Drive-end shield of a flange-mounted servo motor. It carries the 37 kg motor, the front bearing and the holding brake. Rearward from the mounting face, in mm.
- Machine: spigot 180 j6 x 4; four 14 holes on a 152 square, bolted from behind.
- Shaft seal 50 x 7 at 4 to 11. Bearing 80 x 18 from 14, with a 0.5 shim ahead of it.
- Retainer disc, 110 across, seats at 32. Eight M5 screws from the front on a 90 circle, from 0°, hold it and the brake; 4 mm dowel on that circle at 22.5°.
- Brake 125 across to 49; coil ends 164 across from 52; stator from 90. Brake leads leave at 20°.
- Housing 190 square, face at 74, bore 175; four M8 rods on the 152 square; 4 mm dowel at (-37, -84).
- M10 eye bolt on top.
- Load 1350 N at -29, torque 108 Nm. IP64.
- 3000 a year.

The shield has to be light, tight and stiff, with an 11 mm flange and heavy bosses next to thinner walls. Gravity die casting in A356 suits such sections. Four slides form the waist between flange and ear plate, where the machine's bolts go in.

The neck is 184 mm outside with a wall of 7 to 8 mm, so the brake and coil ends fit inside. In front, a 5 mm web with 16 ribs ties the bearing hub to the rim. Eight bosses are counterbored 10 mm for the M5 heads and their sealing washers.

Bearing seat and retainer register are bored from the rear, the seal's seat from the front. A pilot of 174.96 mm enters the housing's 175 bore and stops 0.6 mm short of the stator. An O-ring groove runs round the joint face outside the rod holes. The seats of the rods' washers are spot-faced through the flange holes, which lie in line with them. A 7 mm groove in the neck takes the brake leads past the coil ends.

The model, in build123d:

```python
"""Front shield."""

import math
from functools import cache
from build123d import *

FRAME = 190
HALF = FRAME / 2
FRAME_CORNER = 25
BOLT_SQUARE = 152  # FF215 holes and tie rods
SHIELD_STOCK = 1.2
LEAD_IN, SEAM = 0.5, 0.5  # the seam is the chamfer round each shield's joint face
CLEARANCE = {3: 3.4, 4: 4.5, 5: 5.5, 8: 9}
PITCH = {3: 0.5, 4: 0.7, 5: 0.8, 8: 1.25, 10: 1.5, 12: 1.75, 16: 1.5, 40: 1.5}
GROOVE_W, GROOVE_DEPTH, GROOVE_INSET = 2.65, 1.5, 4.2
DOWEL_D, DOWEL_L, DOWEL_AT, DOWEL_PLAY = 4, 10, (-37, -84), 0.2
FLANGE_T, FLANGE_CORNER, FLANGE_HOLE = 11, 19, 14
SPIGOT_D, SPIGOT_H = 180, 4  # IEC 60072 FF215, j6
RECESS_D, RECESS_FLOOR_Z = 172, 25
WEB_T = 5
HUB_D, HUB_FACE_Z, HUB_STEP_D, HUB_STEP_Z, HUB_BORE = 70, 2, 91, 8, 50
RIBS, RIB_W, RIB_TOP_Z = 16, 4, 3.5
EJECTOR_D, EJECTOR_CIRCLE = 6, 104
BOSSES, BOSS_D, BOSS_CIRCLE, BOSS_BORE, BOSS_SEAT_Z = 8, 14.5, 90, 10, 9
NECK_D, NECK_BLEND, NECK_RIB_W, NECK_RIB_BLEND = 184, 2.4, 5, 1.5
NECK_BORE = 170
EYE_Z, EYE_BOSS_D, EYE_THREAD, EYE_DEPTH = 14, 30, 10, 19  # for a DIN 580 eye bolt
EYE_LUG_W, EYE_LUG_FOOT = 16, 66
EAR_Z, EAR_ROUND, NUT_PAD_Z, NUT_PAD_D, NUT_SEAT_Z = 62.5, 2, 62.8, 17, 63.4
SLIDE_DRAFT, CORE_DRAFT = 1, 2
POCKET_WALL, POCKET_RING, POCKET_START, POCKET_ROUND, ROD_BOSS_D = 8.2, 181, 30, 1.5, 14
PILOT_PLAY = 0.12
STACK_PLAY = 0.6
FRONT_PILOT_PLAY = 0.04  # the shrunk-in stator widens this end of the housing by a further 0.1
LEAD_GROOVE_W, LEAD_GROOVE_R = 7, 87  # in the neck, for the brake leads
HOUSING_Z = 74
CHANNEL_ANGLE = 20
TIE_ROD = 8
STATOR_D = 175
STACK_Z = 90
FRONT_BEARING, FRONT_BEARING_Z = (40, 80, 18), 14  # 6208
SHIM_T = 0.5
SEAL_W, SEAL_Z, SEAL_SHOULDER_D, SEAL_SHOULDER_T = 7, 4, 47, 1.8
RETAINER_D = 110
RETAINER_PLAY = 0.4
RETAINER_LEAD_IN = 0.8
BRAKE_DOWEL_SUNK = 5
BRAKE_DOWEL_ANGLE = 22.5
BRAKE_LEAD_Z = 44
WALL = 5
ROD_RADIUS = BOLT_SQUARE / 2 ** 0.5
RETAINER_Z = FRONT_BEARING_Z + FRONT_BEARING[2]
UP = (Align.CENTER, Align.CENTER, Align.MIN)


def polar(radius, angle):
    return radius * math.cos(math.radians(angle)), radius * math.sin(math.radians(angle))


def bolt_circle(diameter, count, start=0):
    return [polar(diameter / 2, start + 360 * k / count) for k in range(count)]


def square(side):
    return [(sx * side / 2, sy * side / 2) for sx, sy in ((1, 1), (-1, 1), (-1, -1), (1, -1))]


def lean(length, angle):
    """What a draft angle gives over a length."""
    return length * math.tan(math.radians(angle))


BRAKE_DOWEL_AT = polar(BOSS_CIRCLE / 2, BRAKE_DOWEL_ANGLE)


def outline(points, plane=Plane.XY):
    """A closed outline through (u, v) corners; a third number rounds that corner."""
    with BuildSketch(plane) as sketch:
        corners = [p[:2] for p in points]
        clockwise = sum(a[0] * b[1] - b[0] * a[1] for a, b in zip(corners, corners[1:] + corners[:1])) < 0
        Polygon(*(corners[::-1] if clockwise else corners), align=None)
        for u, v, radius in (p for p in points if len(p) == 3):
            fillet(sketch.vertices().sort_by_distance((u, v, 0))[0], radius)
    return sketch.sketch


def section(*points):
    """The half section of a round piece: (radius, z) corners."""
    return outline(points, Plane.XZ)


def frame_band(inset, width, z):
    """A band that follows the frame's outline."""
    with BuildSketch(Plane.XY.offset(z)) as sketch:
        for step, mode in ((inset - width / 2, Mode.ADD), (inset + width / 2, Mode.SUBTRACT)):
            RectangleRounded(FRAME - 2 * step, FRAME - 2 * step, FRAME_CORNER - step, mode=mode)
    return sketch.sketch


def seam(z, way):
    """What the chamfer takes off the edge of a shield's joint face; 'way' points into the shield."""
    with BuildPart() as edge:
        extrude(frame_band(0, 4 * SEAM, z), 2 * SEAM, dir=(0, 0, way))
        with BuildSketch(Plane((0, 0, z), x_dir=(1, 0, 0), z_dir=(0, 0, way))):
            RectangleRounded(FRAME - 2 * SEAM, FRAME - 2 * SEAM, FRAME_CORNER - SEAM)
        extrude(amount=2 * SEAM, taper=-45, mode=Mode.SUBTRACT)
    return edge.part


@cache
def corner_pockets(depth):
    """What the ear plate is cored out by, round the bosses for tie rods and dowel; toward +z."""
    inner = FRAME - 2 * POCKET_WALL
    with BuildSketch() as pockets:
        RectangleRounded(inner, inner, FRAME_CORNER - POCKET_WALL)
        Circle(POCKET_RING / 2, mode=Mode.SUBTRACT)
        for angle in (0, 90):
            Rectangle(FRAME, 2 * POCKET_START, rotation=angle, mode=Mode.SUBTRACT)
            Rectangle(2 * FRAME, WALL, rotation=angle + 45, mode=Mode.SUBTRACT)
        with PolarLocations(ROD_RADIUS + ROD_BOSS_D / 2, 4, 45):
            SlotCenterToCenter(ROD_BOSS_D, ROD_BOSS_D, mode=Mode.SUBTRACT)
        with Locations((-POCKET_START, -HALF)):
            Rectangle(-DOWEL_AT[0] - POCKET_START + DOWEL_D + 1, HALF, align=(Align.MAX, Align.MIN), mode=Mode.SUBTRACT)
        offset(offset(pockets.sketch, -POCKET_ROUND, mode=Mode.PRIVATE), POCKET_ROUND, mode=Mode.REPLACE)
    with BuildPart() as cores:
        extrude(pockets.sketch, depth, taper=CORE_DRAFT)
    return cores.part


def drilled(diameter, depth, thread=None, thread_depth=0):
    """The half section of a blind hole that runs from z = 0 toward -z and ends in the drill's point."""
    mouth = [(thread / 2, 0), (thread / 2, -thread_depth), (diameter / 2, -thread_depth)] if thread else [(diameter / 2, 0)]
    return section((0, 0), *mouth, (diameter / 2, -depth), (0, -depth - lean(diameter / 2, 20)))


def tap_drill(thread):
    return round(thread - PITCH[thread] + 0.001, 1)


def drill_depth(thread, depth):
    return depth + 3 * PITCH[thread]


@cache
def tapped_hole(thread, depth):
    with BuildPart() as hole:
        revolve(drilled(tap_drill(thread), drill_depth(thread, depth), thread, depth), Axis.Z)
    return hole.part


@cache
def plain_hole(diameter, depth):
    with BuildPart() as hole:
        revolve(drilled(diameter, depth), Axis.Z)
    return hole.part


def facing(origin, direction):
    """A place on a face, with z pointing out of it."""
    return Location(Plane(origin, z_dir=direction))


REGISTER_R, SEAL_SEAT_Z = (RETAINER_D + RETAINER_PLAY) / 2, SEAL_Z + SEAL_W
FRONT_BORES = [  # turned from the rear: (radius, z), from the mouth inward
    (REGISTER_R + RETAINER_LEAD_IN, RETAINER_Z + 2), (REGISTER_R, RETAINER_Z + 2 - RETAINER_LEAD_IN), (REGISTER_R, RETAINER_Z),
    (FRONT_BEARING[1] / 2 + LEAD_IN, RETAINER_Z), (FRONT_BEARING[1] / 2, RETAINER_Z - LEAD_IN), (FRONT_BEARING[1] / 2, FRONT_BEARING_Z - SHIM_T),
    (FRONT_BEARING[1] / 2 - 4.5, FRONT_BEARING_Z - SHIM_T), (FRONT_BEARING[1] / 2 - 4.5, SEAL_SEAT_Z + SEAL_SHOULDER_T),
    (SEAL_SHOULDER_D / 2, SEAL_SEAT_Z + SEAL_SHOULDER_T), (SEAL_SHOULDER_D / 2, SEAL_SEAT_Z - 1)]
HUB_BORES = [  # turned from the front: the face of hub and bosses, and the seal's seat
    ((BOSS_CIRCLE + BOSS_D) / 2 + 1, HUB_FACE_Z), (HUB_BORE / 2 + LEAD_IN, HUB_FACE_Z), (HUB_BORE / 2, HUB_FACE_Z + 1.5), (HUB_BORE / 2, SEAL_SEAT_Z)]
PILOT_R, FRONT_PILOT_R = (STATOR_D - PILOT_PLAY) / 2, (STATOR_D - FRONT_PILOT_PLAY) / 2
PILOT_END_Z = STACK_Z - STACK_PLAY  # the pilot stops 0.6 short of the stator stack


@cache
def front_shield_casting():
    s, neck, rim = SHIELD_STOCK, NECK_D / 2, RECESS_D / 2
    slope = lean(FRAME - neck, SLIDE_DRAFT)
    web_rear, bearing, pilot_end = RECESS_FLOOR_Z + WEB_T, FRONT_BEARING[1] / 2, PILOT_END_Z + s
    register, shoulder, relief, hub_face = REGISTER_R, FRONT_BEARING_Z - SHIM_T + s, SEAL_SEAT_Z + SEAL_SHOULDER_T + s, HUB_FACE_Z - s
    with BuildPart() as shield:
        # Flange and ear plate, drafted toward the four slides
        with BuildSketch(Plane.XY.offset(-s)):
            RectangleRounded(FRAME, FRAME, FLANGE_CORNER)
        extrude(amount=FLANGE_T + 2 * s)
        with BuildSketch(Plane.XY.offset(EAR_Z - s)):
            RectangleRounded(FRAME, FRAME, FRAME_CORNER)
        extrude(amount=HOUSING_Z - EAR_Z + 2 * s)
        revolve(section((0, FLANGE_T), (neck, FLANGE_T), (FRAME, FLANGE_T - slope), (FRAME, EAR_Z + slope), (neck, EAR_Z), (0, EAR_Z)), Axis.Z, mode=Mode.SUBTRACT)
        fillet([e for e in shield.edges() if EAR_Z < e.center().Z < EAR_Z + 1], EAR_ROUND)
        # Neck between the two spigots
        revolve(section((0, -SPIGOT_H - s), (SPIGOT_D / 2 + s, -SPIGOT_H - s), (SPIGOT_D / 2 + s + 0.2, 0), (neck + 2.5, 0), (neck + 2.5, FLANGE_T - 0.2),
                        (neck, FLANGE_T - 0.2, 2), (neck, EAR_Z + 0.2, NECK_BLEND), (neck + 2.6, EAR_Z + 0.2), (neck + 2.6, HOUSING_Z),
                        (PILOT_R + s + 0.5, HOUSING_Z), (PILOT_R + s, pilot_end), (0, pilot_end)), Axis.Z)
        with BuildSketch(Plane.XY.offset(FLANGE_T - 1)) as ribs:
            Circle(neck - 0.1)
            with PolarLocations(HALF - 3, 4):
                Rectangle(6, NECK_RIB_W)
            fillet([v for v in ribs.vertices() if neck - 1 < max(abs(v.X), abs(v.Y)) < neck], NECK_RIB_BLEND)
        extrude(amount=EAR_Z - FLANGE_T + 1 + EAR_ROUND + 0.5)
        with BuildSketch(Plane.XZ.offset(-HALF)):
            with Locations((0, EYE_Z)):
                Circle(EYE_BOSS_D / 2)
        extrude(amount=7)
        # Flat pads for the tie rod nuts
        with Locations([(x, y, NUT_PAD_Z) for x, y in square(BOLT_SQUARE)]):
            Cylinder(NUT_PAD_D / 2, 2, align=UP)
        with Locations([(x, y, NUT_PAD_Z - 2) for x, y in square(BOLT_SQUARE)]):
            Cylinder(NUT_PAD_D / 2, 2, align=UP, mode=Mode.SUBTRACT)
        # Recess round the hub, with its ribs and bosses
        hub, step, depth = HUB_D / 2, HUB_STEP_D / 2, RECESS_FLOOR_Z + SPIGOT_H + s
        revolve(section((0, -SPIGOT_H - s), (0, hub_face), (hub, hub_face, 0.8), (hub + 0.3, HUB_STEP_Z, 0.8), (step, HUB_STEP_Z, 2),
                        (step + 0.6, RECESS_FLOOR_Z, 1.5), (rim - lean(depth, CORE_DRAFT), RECESS_FLOOR_Z, 2), (rim, -SPIGOT_H - s)), Axis.Z, mode=Mode.SUBTRACT)
        root = RECESS_FLOOR_Z + 1
        flare = lean(root - RIB_TOP_Z, CORE_DRAFT)
        blade = outline([(-RIB_W / 2, RIB_TOP_Z, 1.2), (RIB_W / 2, RIB_TOP_Z, 1.2), (RIB_W / 2 + flare, root), (-RIB_W / 2 - flare, root)], Plane.YZ.offset(hub - 2))
        rib = extrude(blade, rim + 3 - hub, dir=(1, 0, 0), mode=Mode.PRIVATE)
        with PolarLocations(0, RIBS):
            add(rib)
        with Locations((0, 0, hub_face)):
            with PolarLocations(BOSS_CIRCLE / 2, BOSSES):
                Cone(BOSS_D / 2, BOSS_D / 2 + flare, root - hub_face, align=UP)
        with Locations((0, 0, RIB_TOP_Z - 0.5)):
            with PolarLocations(EJECTOR_CIRCLE / 2, BOSSES, 180 / BOSSES):
                Cone(EJECTOR_D / 2, EJECTOR_D / 2 + flare, root - RIB_TOP_Z, align=UP)
        # Lug that takes the lifting eye's thread
        w, nose = EYE_LUG_W / 2, EYE_Z - EYE_LUG_W / 2
        with BuildPart(mode=Mode.PRIVATE) as lug:
            extrude(outline([(-w, nose, w - 1), (w, nose, w - 1), (w + flare, root), (-w - flare, root)], Plane.XZ.offset(-rim - 2)), rim + 4 - EYE_LUG_FOOT, dir=(0, -1, 0))
            split(bisect_by=Plane((0, EYE_LUG_FOOT, nose), z_dir=(0, 1, lean(1, CORE_DRAFT))))
        add(lug.part)
        # Room for bearing, brake and coil ends
        revolve(section((0, pilot_end + 1), (NECK_BORE / 2 + 0.1, pilot_end + 1), (NECK_BORE / 2 - 1.3, web_rear, 2), (register + 3.5, web_rear, 1.5), (register + 3.2, RETAINER_Z + 2),
                        (register - s, RETAINER_Z + 2), (register - s - 0.1, RETAINER_Z + s), (bearing - s + 0.2, RETAINER_Z + s), (bearing - s - 0.2, shoulder),
                        (bearing - 4.5 - s, shoulder), (bearing - 4.6 - s, relief), (SEAL_SHOULDER_D / 2 - s, relief), (SEAL_SHOULDER_D / 2 - s - 0.4, 0), (0, 0)),
                Axis.Z, mode=Mode.SUBTRACT)
        with Locations([(x, y, hub_face) for x, y in bolt_circle(BOSS_CIRCLE, BOSSES)]):
            Cone(BOSS_BORE / 2 - s + 0.3, BOSS_BORE / 2 - s, BOSS_SEAT_Z - HUB_FACE_Z, align=UP, mode=Mode.SUBTRACT)
        with BuildSketch(Plane.XY.offset(web_rear)):
            with Locations((0, EYE_LUG_FOOT + 9.5)):
                SlotOverall(11, 8, rotation=90)
        extrude(amount=EYE_Z + w - web_rear, taper=2 * CORE_DRAFT, mode=Mode.SUBTRACT)
        # Pockets in the ears, groove and notch for the brake leads
        add(mirror(corner_pockets(HOUSING_Z + s - EAR_Z - WALL), Plane.XY.offset((HOUSING_Z + s) / 2), mode=Mode.PRIVATE), mode=Mode.SUBTRACT)
        for z, floor, width in ((BRAKE_LEAD_Z - 2, LEAD_GROOVE_R, LEAD_GROOVE_W), (HOUSING_Z + s, LEAD_GROOVE_R + 4, LEAD_GROOVE_W + 2)):
            with BuildSketch(Plane.XY.offset(z)):
                with PolarLocations(floor, 1, CHANNEL_ANGLE):
                    Rectangle(10, width, align=(Align.MAX, Align.CENTER))
            extrude(amount=pilot_end + 1 - z, taper=-SLIDE_DRAFT, mode=Mode.SUBTRACT)
    return shield.part


FRONT_SPIGOT = [(RECESS_D / 2 - 1, -SPIGOT_H), (SPIGOT_D / 2 - LEAD_IN, -SPIGOT_H), (SPIGOT_D / 2, -SPIGOT_H + LEAD_IN), (SPIGOT_D / 2, 0)]
FRONT_PILOT = [(NECK_BORE / 2 - 1, PILOT_END_Z), (FRONT_PILOT_R - LEAD_IN, PILOT_END_Z), (FRONT_PILOT_R, PILOT_END_Z - LEAD_IN), (FRONT_PILOT_R, HOUSING_Z)]
DOWEL_DEPTH, BRAKE_DOWEL_DEPTH = DOWEL_L / 2 + 1, BRAKE_DOWEL_SUNK + 0.5


@cache
def make_front_shield():
    with BuildPart() as shield:
        add(front_shield_casting())
        revolve(section(*FRONT_SPIGOT, (FRAME, 0), (FRAME, -10), (FRONT_SPIGOT[0][0], -10)), Axis.Z, mode=Mode.SUBTRACT)
        revolve(section(*FRONT_PILOT, (FRAME, HOUSING_Z), (FRAME, STACK_Z + 2), (FRONT_PILOT[0][0], STACK_Z + 2)), Axis.Z, mode=Mode.SUBTRACT)
        revolve(section(*FRONT_BORES, (0, FRONT_BORES[-1][1]), (0, FRONT_BORES[0][1])), Axis.Z, mode=Mode.SUBTRACT)
        revolve(section(*HUB_BORES, (0, SEAL_SEAT_Z), (0, 0), (HUB_BORES[0][0], 0)), Axis.Z, mode=Mode.SUBTRACT)
        # The tie rods' washers are spot-faced through the flange holes
        with Locations(square(BOLT_SQUARE)):
            Cylinder(FLANGE_HOLE / 2, NUT_SEAT_Z, align=UP, mode=Mode.SUBTRACT)
            Cylinder(CLEARANCE[TIE_ROD] / 2, HOUSING_Z, align=UP, mode=Mode.SUBTRACT)
        with PolarLocations(BOSS_CIRCLE / 2, BOSSES):
            Cylinder(BOSS_BORE / 2, BOSS_SEAT_Z, align=UP, mode=Mode.SUBTRACT)
            Cylinder(CLEARANCE[5] / 2, RETAINER_Z, align=UP, mode=Mode.SUBTRACT)
        with Locations((*BRAKE_DOWEL_AT, RETAINER_Z)):
            add(plain_hole(DOWEL_D, BRAKE_DOWEL_DEPTH), mode=Mode.SUBTRACT)
        with Locations(facing((0, HALF, EYE_Z), (0, 1, 0))):
            add(tapped_hole(EYE_THREAD, EYE_DEPTH), mode=Mode.SUBTRACT)
        with Locations((*DOWEL_AT, HOUSING_Z)):
            add(plain_hole(DOWEL_D + DOWEL_PLAY, DOWEL_DEPTH), mode=Mode.SUBTRACT)
        extrude(frame_band(GROOVE_INSET, GROOVE_W, HOUSING_Z), -GROOVE_DEPTH, mode=Mode.SUBTRACT)
        add(seam(HOUSING_Z, -1), mode=Mode.SUBTRACT)
    return shield.part


result = make_front_shield()
```
